Design a cap that hides the fixing screw of a mower's drive wheel and keeps mud off it. It goes on by hand and must come off again with a flat screwdriver when the wheel is removed.

Datum: the wheel's flat outer face, on its axis. The screw sits in a well 20 across, its head, 10.5 across, ending 0.9 below the face; the washer under it is 18 across, its top 4.2 below. The wheel has two slots on opposite sides of the axis, each 6.6 wide and running from radius 17.2 to 20.2. Behind each slot's outer edge a wall goes on inward, leaning out to radius 20.3, and ends 9.9 below the face, free underneath. The spokes' windows begin at radius 37. Outward, keep within 8 of the face, or the cap stands out beyond the bumper.

The wheel is glass-filled polypropylene and works in wet grass, mud and sun. Needed: 20,000 a year.

The cap has to snap on, hold in mud and still be prised off, so it is moulded in polypropylene with two hooks.

Each hook is 6 wide, 1.7 thick at the root and 1.5 at the barb. Its barb stands 0.6 beyond the slot's outer edge, and reaches 0.5 under the wall's free edge. Bending by 0.6 to pass the slot strains the root by about 1.5 × 1.7 × 0.6 / 10.7² = 1.3 %, which polypropylene bears repeatedly. The barb's back is a 45° ramp, so a pull at the edge cams the hook inward and nothing breaks. But the disc lies flat on the wheel, and at a plain edge a screwdriver would find nothing to get under. So the underside of the edge has a notch in line with one hook, 8 wide, 1.2 high and 3 deep toward the axis. It takes the tip of a blade up to 1 thick and leaves 1.6 of the edge above it. It ends 4.8 short of the slot, which the disc still covers against mud. Two small slides in the mould free the barbs.

A ring 19.6 across and 2 deep centres the cap in the well. It passes round the screw's head and ends above the washer. The disc is 56 across, well inside the windows, and domed from 2.8 at the edge to 4.2 in the middle.

The part in CadQuery (millimetres):

```python
"""Hub cap. Its underside lies on z = 0. The barbs' backs are ramps of 45 degrees, so that it can be prised off."""

from math import radians, sqrt, tan
import cadquery as cq

SIDES = (1, -1)  # left, right
LEAST_DRAFT = 0.6
PLAY = 0.2  # between mouldings
WELL_D = 20
CAP_D, CAP_EDGE, CAP_H = 56, 2.8, 4.2
HOOK_R = 20
HOOK_W = 6
HOOK_T = 1.4
HOOK_L = 10
HOOK_BARB = 0.6
NOTCH_W, NOTCH_H, NOTCH_DEPTH = 8, 1.2, 3  # for a screwdriver, under the edge


def slope(angle):
    return tan(radians(angle))


def peg(d, z0, z1, draft=LEAST_DRAFT):
    """A round boss or core pin, d across at z0 and narrowing toward z1."""
    length = abs(z1 - z0)
    cone = cq.Solid.makeCone(d / 2, d / 2 - length * slope(draft), length, cq.Vector(0, 0, z0), cq.Vector(0, 0, z1 - z0))
    return cq.Workplane(obj=cone)


r = CAP_D / 2
rim, rise = r - 1.2, CAP_H - CAP_EDGE
dome_r = (rim**2 + rise**2) / (2 * rise)  # level at the middle
cap = (
    cq.Workplane("XZ")
    .polyline([(0, 0), (r, 0), (r - 0.2, CAP_EDGE - 0.8), (rim, CAP_EDGE)])
    .threePointArc((rim / 2, CAP_H - dome_r + sqrt(dome_r**2 - (rim / 2) ** 2)), (0, CAP_H))
    .close()
    .revolve(360, (0, 0), (0, 1))
)
cap = cap.union(peg(WELL_D - 2 * PLAY, 0, -2).cut(peg(WELL_D - 3.6, -2, 0)))  # pilot in the wheel's well

barb = HOOK_R + PLAY + HOOK_BARB
hook = [(HOOK_R - HOOK_T - 0.3, 0), (HOOK_R - HOOK_T, -HOOK_L - 3), (HOOK_R - 0.4, -HOOK_L - 3), (barb, -HOOK_L - 0.9), (barb, -HOOK_L - 0.5), (HOOK_R, 0.3 - HOOK_L), (HOOK_R, 0)]
for s in SIDES:
    cap = cap.union(cq.Workplane("XZ").polyline([(s * x, z) for x, z in hook]).close().extrude(HOOK_W / 2, both=True))

cap = cap.cut(cq.Workplane("XY").box(2 * NOTCH_DEPTH, NOTCH_W, 2 * NOTCH_H).translate((r, 0, 0)))  # in line with one hook

result = cap
```
